The 230 V control box of a ceiling fan unit stands on the unit's sheet-metal roof and needs a lid. Positions are in mm from the middle of the box's floor at roof level: x along its 140 mm side, y towards the back, z up.

- The box is open at the top. Its side walls, outer faces at x = ±70, end at z = 54.
- A lip at the back, also at z = 54, runs from y = 66 to the back wall's outer face at y = 90 and has M4 threads at (±60, 74).
- The front wall's outer face is at y = -89 and its upper edge at z = 52. It has no lip.
- In front, the roof has an M4 thread at (0, -102), in a nut whose head stands 1 mm proud.
- A motor socket, already fitted, stands 5 mm out of the front wall, centred on x = -33, z = 30. It measures 21 x 14, or 15.4 high over its latch lug.
- No 12 mm finger may reach inside; opening takes a tool.
- Box and roof are earthed, and any exposed metal must be too.
- 5 to 40 °C, indoors.
- 1,500 a year.

With no lip at the front, the lid has to reach down to the thread in the roof, and the socket is in the way. A lid whose front wall closes all round the socket can't drop past something that stands 5 mm out, so this one slides on from the front. Its top runs on the side walls at z = 54, and its foot passes over the nut's head at z = 1.

The front wall has a 23 x 16 mm window. That clears the socket's body by 1 mm all round and its lug by 0.3 mm above and below. The wall also covers the 2 mm slot above the box's own front wall.

It is one piece of 1 mm galvanised steel, laser-cut and folded twice, which needs no press tool at 1,500 a year. The zinc stays unpainted, so the three screws also connect the lid to earth; that is to be measured. Their holes are 4.5 mm, because the threads lie in two different parts. The foot is 19 mm deep and leaves 8 mm between wall and screw head for the driver.

The part in build123d (millimetres):

```python
"""Box lid."""

from math import radians, tan
from build123d import *

SHEET, BEND_R = 1, 1
FOLD = SHEET + BEND_R  # from an outside face to the end of its bend
M4_HOLE = 4.5
FILTER_H = 69
FOAM, FOAM_SQUEEZED = 5, 3.5
HEIGHT = 210
FOOT = FOAM + FILTER_H + FOAM_SQUEEZED
TOP = FOOT + HEIGHT
COVER_SCREW_R = 240
NUT_HEAD = 1
BOX_AT, BOX_L, BOX_W, BOX_H = (-437, -145), 140, 180, 55
LID_FOOT = 19
LID_SCREWS, FOOT_SCREW = [(-60, 74), (60, 74)], (0, -102)
PANEL_Z = 30
SOCKET_X = -33
SOCKET_CUT = (19, 12)
UP = (0, 0, 1)


def section(*corners, t=SHEET):
    """Section of a bent sheet from the corners of one face, metal on the left; a third number is an inner radius."""
    points = [Vector(c[:2]) for c in corners]
    with BuildSketch() as sketch:
        with BuildLine():
            here = points[0]
            for corner, point, following in zip(corners[1:], points[1:], points[2:]):
                way = (point - here).normalized()
                turn = way.get_signed_angle(following - point, Vector(UP))
                radius = (*corner, BEND_R)[2] + (t if turn > 0 else 0)
                flat = Line(here, point - way * radius * tan(radians(abs(turn) / 2)))
                here = JernArc(flat @ 1, way, radius, turn) @ 1
            Line(here, points[-1])
            offset(amount=t, side=Side.LEFT)
        make_face()
    return sketch.sketch


def circle(radius, count, z=0, start=0):
    return [Pos(Z=z) * p for p in PolarLocations(radius, count, start)]


FRONT = Rot(X=90)
BOX = Pos(*BOX_AT, TOP)
RIVET_NUTS = circle(COVER_SCREW_R, 6, TOP) + [BOX * Pos(FOOT_SCREW)]
SOCKET = BOX * Pos(SOCKET_X, SHEET - BOX_W / 2, PANEL_Z) * FRONT
LID_TOPS = [BOX * Pos(x, y, BOX_H) for x, y in LID_SCREWS]


def holes(place, fasteners, d):
    """The holes that these fasteners need in a piece at that place."""
    punch = Solid.make_cylinder(d / 2, 7, Plane.XY.offset(-4))
    return [place.inverse() * p * punch for p in fasteners]


y, foot = BOX_W / 2, NUT_HEAD + SHEET
with BuildPart() as lid:
    with BuildSketch(Plane.YZ):
        add(section((y, BOX_H), (-y, BOX_H), (-y, foot), (-y - LID_FOOT, foot)))
    extrude(amount=BOX_L / 2, both=True)
    with Locations(BOX.inverse() * SOCKET):
        Box(SOCKET_CUT[0] + 4, SOCKET_CUT[1] + 4, 2 * FOLD, mode=Mode.SUBTRACT)
    add(holes(BOX, LID_TOPS + RIVET_NUTS, M4_HOLE), mode=Mode.SUBTRACT)

result = lid.part
```
